One small part, three jobs. Each finger drive in our prosthetic hand has an aluminium housing with a wedge-shaped foot, which must be pulled down tight into its seat. Inside the housing slides a 7 mm nut, which must not rotate and needs a definite end stop when the finger is open. Over the last 3 mm of closing the nut has drawn back past your part, and a link in its front end keeps it from turning. I'd like one piece to do all of that, fitted and removed from outside.

Heights are from the outer face of the seat's wall, going inward:
- wall from 0 to 2.2 mm, with a 3.2 mm hole
- housing foot, solid, from 2.8 mm to the nut's bore at 8.0 mm
- surface of the nut at 8.0 mm
- floor of a lengthwise groove in the nut, 2.4 mm wide, at 9.3 mm

The pocket outside is 10 mm wide. Lengthwise there is less room: a wall stands 3.2 mm ahead of the hole's axis, and the motor's end 3.5 mm behind it. The nut turns against you with 36 mN m and can run into the stop with 150 N. Order quantity: 4,000 a year.

I make it a cap screw with a plain dog on its tip. The M3 thread works in the housing's foot and pulls the wedge down until its flanks are tight in the seat, with the foot still 0.6 mm clear of the wall. The dog reaches on into the nut's groove.

Below the head the screw is 9 mm long. The thread ends at 7.4 mm, short of the nut's bore, so no thread can score the nut. The dog is 2.3 mm across and 1.6 mm long. That leaves 0.1 mm of play in the groove's width and 0.3 mm above its floor, so tightening the screw never jams the nut.

The groove's closed end meets the dog when the finger is open. A 150 N impact acts about 1.1 mm from the dog's root: 165 N mm / 1.19 mm³ = 138 MPa. The turning load is only about 12 N.

The head is 5.5 mm across with a 2.5 mm hexagon socket, which fits the pocket. Head, socket and dog are cold formed in 304 and the thread is rolled, which suits 4,000 a year.

The part in CadQuery (millimetres):

```python
"""Key screw. A cap screw with a plain dog: its thread clamps the actuator, and its dog stands in the nut's keyway.
z = 0 is the head's underside, on the outer face of the seat's wall; the brief's heights run from there toward -Z."""

import math
import cadquery as cq

KEY_SCREW = (3, 9)
KEY_DOG = (2.3, 1.6)

d, length = KEY_SCREW[0], KEY_SCREW[1] - KEY_DOG[1]
across_head, high = 5.5, 3

head = (
    cq.Workplane("XY")
    .circle(across_head / 2)
    .extrude(high)
    .faces(">Z")
    .edges()
    .fillet(high * 0.1)
)

shank = (
    cq.Workplane("XZ")
    .polyline([(0, -length), (0.38 * d, -length), (d / 2, 0.12 * d - length), (d / 2, 0), (0, 0)])
    .close()
    .revolve(360, (0, 0, 0), (0, 1, 0))
)

socket = (
    cq.Workplane("XY", origin=(0, 0, high))
    .polygon(6, 2 * 1.25 / math.cos(math.radians(30)))
    .extrude(-0.65 * high)
)

dog = (
    cq.Workplane("XY", origin=(0, 0, -KEY_SCREW[1]))
    .circle(KEY_DOG[0] / 2)
    .extrude(KEY_DOG[1] + 1)
)

screw = head.union(shank).cut(socket).union(dog)

result = screw
```
